Sleeves of 10 mm diameter drop from a shaking trough through a window in a feeder's lid. A clear collar round the window keeps them from jumping out sideways. This is its side wall, one on each side.

Heights count from the collar's base frame; x runs from the bowl's axis toward the hopper.

- The frame runs from x = -36 to 66 mm, its window from -14 to 58 mm.
- The walls' inner faces are 124 mm apart. A front pane fits between them. Its outer face rises from x = -20.1 mm and leans 25° away from the hopper.
- The trough reaches in to x = 46 mm. Its underside is 19 mm up and 90 mm wide, of 1.5 mm sheet, and its flanks rise outward at 47.7°. It shakes by 0.3 mm and mustn't touch.
- An open lid of 0.4 kg leans on one wall's upper front corner.
- The operator must see the sleeves fall.
- 200 a year.

Height is the one real choice here, and the trough bounds it from both sides. Its floor lies 20.5 mm up, so a wall of 34 mm stands 13.5 mm above it and stops a 10 mm sleeve that rolls off sideways. At that height the sloping flanks pass 2.5 mm from the wall, well beyond the 0.3 mm shake. A wall 4 mm higher would touch them.

The front edge leans 25° with the front pane, which is cemented between the two walls. The foot runs from x = -20.1 to 64 mm, past both ends of the window, and the top is 100 mm long. The end toward the hopper is square.

I rout it from 4 mm clear polycarbonate. That leaves an edge wide enough to cement to the frame without screws, and it takes the lid's weight at the corner. The plate has no holes and no handed features, so one shape serves both sides.

The part in CadQuery (millimetres):

```python
"""Collar side, drawn lying flat: x as in the brief, y is the height above the frame's top, z the thickness."""

from math import radians, tan
import cadquery as cq

LID_T = 4
COLLAR_X0 = -36
COLLAR_X1 = 66
COLLAR_H = 34
COLLAR_LEAN = 25

side = (
    cq.Workplane("XY")
    .polyline(
        [
            (COLLAR_X0 + COLLAR_H * tan(radians(COLLAR_LEAN)), 0),
            (COLLAR_X1 - 2, 0),
            (COLLAR_X1 - 2, COLLAR_H),
            (COLLAR_X0, COLLAR_H),
        ]
    )
    .close()
    .extrude(LID_T)
)

result = side
```
